Needed: 150 front shells a year for a battery carrier. The shell covers the main fuse, carries the lamp, and comes off whenever the batteries are changed. Datum: x forward from the hull's front wall, y to the left, z from the floor.

- The wall is 409 wide and reaches z 331. It offers M6 threads at y 0, z 321 and 112; the lower one is in a lug 20 wide.
- Fuse and terminals fill y ±63, z 148 to 188, out to x 52.
- The lamp's face is 139 x 62, centred at z 189. It has M6 screws at y ±52 and a 12 mm socket behind its middle.
- An isolator's 18 mm key has its axis through x 54, y 163, z 270. It points left, 66° from straight ahead, and its grip, 19 x 6 and 8 long, begins 38 mm out from there. The shell must not come off with the key in.
- The shell's face may reach x 100.
- Rain, stones and knocks against door frames.

The shell has to be tough, quick to remove and cheap without a press tool. I use 2 mm DC01, laser-cut and folded from one blank. A moulding would need a tool for 150 shells a year.

A flat face, 330 x 139 at x 90, takes the lamp. Four facets run back from it. The side facets lean so that the key passes square through a 25 mm hole in the left one, with its grip 22 mm outside. While the key is in, it blocks the shell's way forward, but not the way along the key. The grip is 20 mm across its corners and passes the hole, so with its screws out the shell slides off a plain key to the left after 32 mm, and the fuse is live. I therefore ask the isolator's designer for a fixed collar on the key, 35 mm across and 3 thick. It begins 20 mm out, where the grip begins at 38, and so lies 4 mm outside the facet. It is 10 mm wider than the hole and stops the shell after 4 mm. The shell depends on it: no machine may go out with a plain key, nor with a plain spare.

The lower facet slopes from z 158 down to 126, and at x 52 it still clears the fuse. A flange above lies on the wall and a 24 wide tab below on the lug, each with one M6 screw.

Reliefs of 1.5 mm at the face's corners keep the bends from tearing. The facets' edges stay apart, so no corner is welded. The flanges are bent before the facets, while the blank still fits the brake.

CAD program (CadQuery, mm):

```python
"""Nose. A face with four facets, a flange above and a tab below; x = 0 is its face."""

import math
import cadquery as cq

SIDES = (1, -1)  # left, right
HULL_Y = 200
COVER_T = 2
COVER_R = 2
SKIRT_Y = HULL_Y + 1.5  # inside of the front wall's bent sides: they pass over a coated hull that is welded 2 too wide
PANEL_T = 3
FRONT_X, FRONT_Y, FRONT_HIGH = 655, SKIRT_Y + PANEL_T, 331
TAB_W = 24
TAB_LOW = 102
NOSE_X, NOSE_Y, NOSE_LOW, NOSE_HIGH = 745, 165, 158, 297  # its face
NOSE_FOOT_LOW, NOSE_FOOT_HIGH = 126, 308
NOSE_SCREW_ZS = (321, 112)
LAMP_Z = 189
LAMP_SCREW_Y = 52
ISOLATOR_AT, ISOLATOR_Z, ISOLATOR_HOLE = 32, 270, 25  # its key stands through the nose's left facet, this far back along it; the key's collar, 35 across, stays outside and holds the nose
SIGNAL_D = 12
CLEAR = {3: 3.4, 4: 4.5, 5: 5.5, 6: 6.6, 8: 9, 10: 11, 12: 13.5, 16: 17.5}


def wall(plane, corners, thickness):
    """A flat of sheet on a plane, through corners (x, y, z) as seen square to it."""
    flat = [plane.toLocalCoords(cq.Vector(*c)) for c in corners]
    return cq.Workplane(plane).polyline([(p.x, p.y) for p in flat]).close().extrude(thickness)


def fold(a, b, up, out, angle, thickness, radius):
    """A bend from the edge a-b of a flat whose metal lies toward up; the bend leaves it toward out. Gives the bend and the plane of the flange beyond it."""
    a, b, up, out = cq.Vector(a), cq.Vector(b), cq.Vector(up), cq.Vector(out)
    along = out.cross(up)
    middle = (a + b) * 0.5
    lever = thickness + radius if angle > 0 else -radius  # from the edge up to the bend's axis
    bend = (
        cq.Workplane(cq.Plane(middle, along, out))
        .moveTo(0, -thickness / 2)
        .rect((b - a).Length, thickness)
        .revolve(abs(angle), (0, -lever), (math.copysign(1, angle), -lever))
    )
    turned_up = up * math.cos(math.radians(angle)) - out * math.sin(math.radians(angle))
    start = middle + up * lever - turned_up * lever
    return bend, cq.Plane(start, along, turned_up)


def setback(angle, thickness, radius):
    """From a bend's start to the sharp outer corner."""
    return (thickness + radius) * math.tan(math.radians(angle / 2))


NOSE_L = NOSE_X - FRONT_X
FACET = math.degrees(math.atan2(NOSE_L, FRONT_Y - NOSE_Y))  # the bend from the nose's face to its side
ISOLATOR_PLACE = cq.Plane(
    (-ISOLATOR_AT * math.sin(math.radians(FACET)), NOSE_Y + ISOLATOR_AT * math.cos(math.radians(FACET)), ISOLATOR_Z),
    (0, 0, 1),
    (math.cos(math.radians(FACET)), math.sin(math.radians(FACET)), 0),
)

t, r, deep = COVER_T, COVER_R, NOSE_L - COVER_T
slopes = {1: (NOSE_HIGH, NOSE_FOOT_HIGH), -1: (NOSE_LOW, NOSE_FOOT_LOW)}
angles = {way: math.degrees(math.atan2(deep, abs(foot - face))) for way, (face, foot) in slopes.items()}
edge = {way: slopes[way][0] - way * setback(angles[way], t, r) for way in slopes}
half, relief = NOSE_Y - setback(FACET, t, r), 1.5
level = lambda way, back: slopes[way][0] + (slopes[way][1] - slopes[way][0]) * back / deep
across = lambda back: NOSE_Y + (FRONT_Y - NOSE_Y) * back / NOSE_L

face = [
    (half - relief, edge[1]),
    (half - relief, edge[1] - relief),
    (half, edge[1] - relief),
    (half, edge[-1] + relief),
    (half - relief, edge[-1] + relief),
    (half - relief, edge[-1]),
]
nose = wall(
    cq.Plane((0, 0, 0), (0, -1, 0), (-1, 0, 0)),
    [(0, y, z) for y, z in face] + [(0, -y, z) for y, z in reversed(face)],
    t,
)

for way, flange, top in ((1, FRONT_Y - 3, FRONT_HIGH), (-1, TAB_W / 2, TAB_LOW)):
    corner, plane = fold(
        (0, relief - half, edge[way]), (0, half - relief, edge[way]), (-1, 0, 0), (0, 0, way), angles[way], t, r
    )
    nose = nose.union(corner)
    lean = math.sin(math.radians(angles[way]))
    length = deep / lean - setback(angles[way], t, r) - setback(angles[way], 0, r)
    lip = length + 3.2  # the lower facet runs on to the wall, beside its tab
    if way > 0:
        shoulder = [(across(deep - 3), length - 3)]
    else:
        shoulder = [(across(deep), lip), (flange + t, lip), (flange + t, length - 3)]
    facet = [(half - relief, 0), (across(4), 1), *shoulder, (flange, length - 3), (flange, length)]
    nose = nose.union(
        cq.Workplane(plane).polyline(facet + [(-x, y) for x, y in reversed(facet)]).close().extrude(t)
    )
    corner, plane = fold(
        plane.toWorldCoords((-flange, length)),
        plane.toWorldCoords((flange, length)),
        plane.zDir,
        plane.yDir,
        -angles[way],
        t,
        r,
    )
    nose = nose.union(corner)
    foot = plane.origin.z
    nose = nose.union(
        wall(plane, [(0, -flange, foot), (0, flange, foot), (0, flange, top), (0, -flange, top)], t)
        .edges("|X and >Z" if way > 0 else "|X and <Z")
        .fillet(4)
    )

for s in SIDES:
    corner, plane = fold(
        (0, s * half, edge[-1] + relief), (0, s * half, edge[1] - relief), (-1, 0, 0), (0, s, 0), FACET, t, r
    )
    nose = nose.union(corner)
    near, far, seam = -plane.origin.x, NOSE_L - 0.3, t + 0.8
    nose = nose.union(
        wall(
            plane,
            [
                (-near, s * across(near), edge[-1] + relief),
                (-near, s * across(near), edge[1] - relief),
                (-5, s * across(5), level(1, 5) - seam),
                (-far, s * across(far), level(1, far) - seam),
                (-far, s * across(far), level(-1, far) + seam),
                (-5, s * across(5), level(-1, 5) + seam),
            ],
            t,
        )
    )

nose = nose.cut(
    cq.Workplane("YZ")
    .pushPoints([(s * LAMP_SCREW_Y, LAMP_Z) for s in SIDES] + [(0, z) for z in NOSE_SCREW_ZS])
    .circle(CLEAR[6] / 2)
    .extrude(-NOSE_L)
)
nose = nose.cut(
    cq.Workplane("YZ").center(0, LAMP_Z).circle(SIGNAL_D / 2 + 1).extrude(-NOSE_L)  # the lamp's socket
)
nose = nose.cut(cq.Workplane(ISOLATOR_PLACE).circle(ISOLATOR_HOLE / 2).extrude(1.5 * t, both=True))

result = nose
```
